- One of two side plates of a telescopic fork's top stage. Pipes rest directly on it.
- Datum: the stage's middle (Y along the stroke) and the fork's bed (Z up).
- Pipes: 140 to 168, three abreast at 190 pitch, or one of up to 610 in the middle. 12.6 kN per cheek.
- Cross bar between the cheeks: Z 256 to 276, M10 threads at Y ±55 and ±250, Z 266.
- Cam followers with 20 mm shanks run in the stage below, on a track at Z 217.5. At full stroke that track ends at Y +25.
- Bronze guide screws M12 × 1 guide that stage sideways at Z 247, with 0.5 of play a side.
- End stop: at full stroke an arm on the lower stage reaches from Y −85 to +25, Z 173 to 193. The drive moves the top stage with up to 4 kN, and twice as far as the lower stage, so the stop between the two bears up to 8 kN.
- A chain lug is welded outside at Y −130, Z 210.
- 80 a year.

Pipes must not roll, so the top edge has three V notches with sides at 20°. They are 180 wide, and their lowest points lie at Z 278, just over the cross bar. The bar's screws pass where the notches are shallow, not under their lowest points.

Followers sit at −265, 0 and 265. The middle one is still on its track at full stroke and takes the 12.6 kN. The outer notch then overhangs: a third of the load at 190 mm gives about 50 MPa beside the follower's hole, in 20 mm S355.

The lower edge is the end stop. It lies at Z 179 up to Y −85, then steps to 195 to pass over the arm. The step meets the arm over 14 × 20 mm, 29 MPa at 8 kN.

The laser cuts the outline. Follower holes are then reamed in one jig with the screw holes and guide threads.

The part in build123d (millimetres):

```python
"""Top cheek."""

import functools
import math
from build123d import *

PIPE_PITCH = 190
NOTCH_W, NOTCH_SLOPE = 180, 20
NOTCH_DEPTH = NOTCH_W / 2 * math.tan(math.radians(NOTCH_SLOPE))
TRACK_ROLLER = (47, 24, 1, 20, 20, 20, 41)
FORK_L, FORK_TOP_L, FORK_STROKE = 960, 600, 455
TOP_END_R = 18
TOP_CHEEK_T = 20
CHEEK_SPLIT = 24
STAGE_TOP = 253
STAGE_Z = 183
GUIDE_PAD = (12, 22, 2)  # thread, length, tip: bronze pads, screwed through the cheeks, guide the stages sideways, and are set to 0.5 of play a side
TOP_TRACK_Z = 217.5
TOP_ROLLERS = (-265, 0, 265)
FORK_WEB_T, FORK_WEB_Z, FORK_APEX = 20, STAGE_TOP + 3, 278
WEB_SCREWS = (-250, -55, 55, 250)
BASE_PAD_Z = 93
BASE_PADS, TOP_PADS = ([(side * y, z) for side in (-1, 1) for y in places] for places, z in (((70, 420), BASE_PAD_Z), ((40, 200), STAGE_TOP - 6)))
PULLEY_ARM = (42, 20, 110)
CLEARANCE = {5: 5.5, 6: 6.6, 8: 9, 10: 11, 12: 13.5, 16: 17.5, 20: 22}
S355 = "structural steel S355"
WHITE = "#e8e8e6 paint"
pieces = {}


def piece(name, **facts):
    """Enters a piece in the parts list; its shape is built once."""
    def enter(function):
        function = functools.cache(function)
        function.title, pieces[name] = name, facts
        return function
    return enter


def made(name, material, finish):
    return piece(name, folder=name.lower().replace(" ", "_"), material=material, finish=finish)


def notches(centre, apex):
    """The corners of three V notches, from right to left."""
    return [point for k in (1, 0, -1) for point in (
        (centre + k * PIPE_PITCH + NOTCH_W / 2, apex + NOTCH_DEPTH), (centre + k * PIPE_PITCH, apex), (centre + k * PIPE_PITCH - NOTCH_W / 2, apex + NOTCH_DEPTH))]


TOP_CHEEK_ROLLERS = [(y, TOP_TRACK_Z) for y in TOP_ROLLERS]
TOP_CHEEK_SCREWS = [(y, FORK_WEB_Z + FORK_WEB_T / 2) for y in WEB_SCREWS]
ARM_Y = FORK_L / 2 - PULLEY_ARM[2]


@made("Top cheek", S355, WHITE)
def make_top_cheek():
    """Drawn flat: X runs along the stroke (the brief's Y), Y is the height over the fork's bed (the brief's Z), and the inner face lies on Z = 0.
    The step in its lower edge is the hard stop that meets the lower stage's arm at the end of the stroke."""
    step, low, high = STAGE_Z - 4, STAGE_Z + CHEEK_SPLIT / 2, FORK_APEX + NOTCH_DEPTH
    stop = ARM_Y - FORK_STROKE
    with BuildPart() as p:
        with BuildSketch() as outline:
            Polygon((-FORK_TOP_L / 2, step), (stop, step), (stop, low), (FORK_TOP_L / 2, low), (FORK_TOP_L / 2, high), *notches(0, FORK_APEX), (-FORK_TOP_L / 2, high), align=None)
            fillet([v for v in outline.vertices() if abs(v.X) > FORK_TOP_L / 2 - 1], TOP_END_R)
            for places, d in ((TOP_CHEEK_ROLLERS, TRACK_ROLLER[4]), (TOP_CHEEK_SCREWS, CLEARANCE[10]), (TOP_PADS, GUIDE_PAD[0])):
                with Locations(places):
                    Circle(d / 2, mode=Mode.SUBTRACT)
        extrude(amount=TOP_CHEEK_T)
    return p.part


result = make_top_cheek()
```
